A solar wing swings open about its root, and a rope turns the next fold. I need the fixed rope wheel at the root, which also serves as the wing's pivot on that side.

Measure along the pivot from the bracket's outer face. The bracket has a 20 mm bore and reaches from −30 to 0. A vertical 8 mm pin hole crosses the bore in the middle of its width. The wing's hinge leaf with its bushes, also 20 mm in bore, fills 29 mm outside it and needs 0.8 mm of play on each side. The rope's plane is at 36.1 mm.

The rope is 3.2 mm thick and is held by a swaged nipple that fits a 6.5 mm hole; one strand leaves it each way round the wheel. The open wing stands 2.9° above level, and folds up and back to 131.4°. The wing turns 128.6° while the fold turns 180° on a wheel with 20 mm of rope radius. This wheel should take up 3 to 4 mm more rope than that, to pull the fold onto its stops. The worst rope pull is 5.5 kN. Ten a year, exposed to dust and cold.

Matching the two angles takes 20 × 180 / 128.6 = 28 mm of rope radius. Another 1.5 mm takes up 1.5 × 2.24 rad = 3.4 mm of rope, so the groove runs at 29.5 mm.

Wheel and pivot must not turn on each other, so I turn them from one bar. The 19.9 mm axle is 60.6 mm long and fills the bracket. An 8 mm cross hole in the middle of the bracket's width locks it.

The rope pulls 36.1 mm outside the bracket. Ignoring any help from the hinge leaf, that is 5,500 × 36.1 / 774 mm³ = 257 MPa at the bracket's face. The same pull twists the axle with 5,500 × 29.5 / 1,547 mm³ = 105 MPa of shear, so the piece is 42CrMo4 steel, blackened.

The rim stands 6.5 mm above the rope's middle to keep it in. The nipple lies in a pocket 10 mm deep, and a 2 mm pin across its mouth stops it from falling out when the rope is slack. The strands run along the wing and leave the wheel about 90° to either side of its direction, so the rope never lifts off between 131.4 + 90 = 221° and 360 + 2.9 − 90 = 273°. The pocket lies midway, at 247°.

The model, in OpenSCAD:

```openscad
/*
Root sheave.

z = 0 is the wheel's inner face, 30.6 mm outside the bracket's outer face, and z runs toward the bracket.
x is level, toward the open wing, and y is up.
*/

$fn = 96;
eps = 0.01;

LEAD = 0.5;  // lead-in chamfer of bores, spigots and shaft ends
RUN = 0.1;
FLOAT = 0.8;
CROSS_PIN = 8;

WING_W = 744;
RAIL = 25;
AXLE_D = 20;
ROOT_FLANGE = 2;
GROOVE_R = 1.7;
FOLD_SHEAVE_R = 20;
SHEAVE_LIP = 6.5;
SHEAVE_W = 11;
ROOT_NIPPLE = 247;
NIPPLE_D = 6.5;
NIPPLE_DEPTH = 10;
KEEPER_D = 2;
KEEPER_RISE = 4.4;
FOLD_RATIO = 1.4;
TAKE_UP = 1.5;  // on the root sheave's radius
ROOT_SHEAVE_R = FOLD_RATIO * FOLD_SHEAVE_R + TAKE_UP;
BRACKET_W = 30;
SECTOR_Y = RAIL - WING_W / 2;
IDLE_Y = -SECTOR_Y - ROOT_FLANGE - FLOAT - BRACKET_W;

DEAD_AXLE_L = RAIL + 2 * ROOT_FLANGE + BRACKET_W + 2 * FLOAT;
ROOT_GROOVE_Z = -SHEAVE_W / 2;
CROSS_PIN_Z = WING_W / 2 + ROOT_FLANGE + FLOAT - IDLE_Y - BRACKET_W / 2;

// A sheave or head under z = 0 with its pin above, without the rope's groove.
module sheave_profile(r, back, pin, length) {
    p = (pin - RUN) / 2;
    polygon([
        [0, -back],
        [r - LEAD, -back],
        [r, LEAD - back],
        [r, -LEAD],
        [r - LEAD, 0],
        [p, 0],
        [p, length - LEAD],
        [p - LEAD, length],
        [0, length]
    ]);
}

// The section of a sheave's groove, for a rope whose middle runs at that radius.
module rope_groove(radius, z) {
    hull()
        for (r = [radius, radius + 2 * SHEAVE_LIP])
            translate([r, z])
                circle(r = GROOVE_R);
}

// A spring pin's hole along Y through a round piece.
module cross_hole(d, z, across) {
    translate([0, 0, z])
        rotate([90, 0, 0])
            cylinder(d = d, h = across + 2 * eps, center = true);
}

// The pocket for a rope's nipple, and the hole for its keeper.
module nipple_holes(radius, angle, z, back) {
    rotate([0, 0, angle]) {
        translate([radius + SHEAVE_LIP - NIPPLE_DEPTH, 0, z])
            rotate([0, 90, 0])
                cylinder(d = NIPPLE_D, h = NIPPLE_DEPTH + eps);
        translate([radius + KEEPER_RISE, 0, -back - eps])
            cylinder(d = KEEPER_D, h = back + 2 * eps);
    }
}

difference() {
    rotate_extrude()
        difference() {
            sheave_profile(ROOT_SHEAVE_R + SHEAVE_LIP, SHEAVE_W, AXLE_D, DEAD_AXLE_L);
            rope_groove(ROOT_SHEAVE_R, ROOT_GROOVE_Z);
        }
    cross_hole(CROSS_PIN, CROSS_PIN_Z, AXLE_D);
    nipple_holes(ROOT_SHEAVE_R, ROOT_NIPPLE, ROOT_GROOVE_Z, SHEAVE_W);
}
```
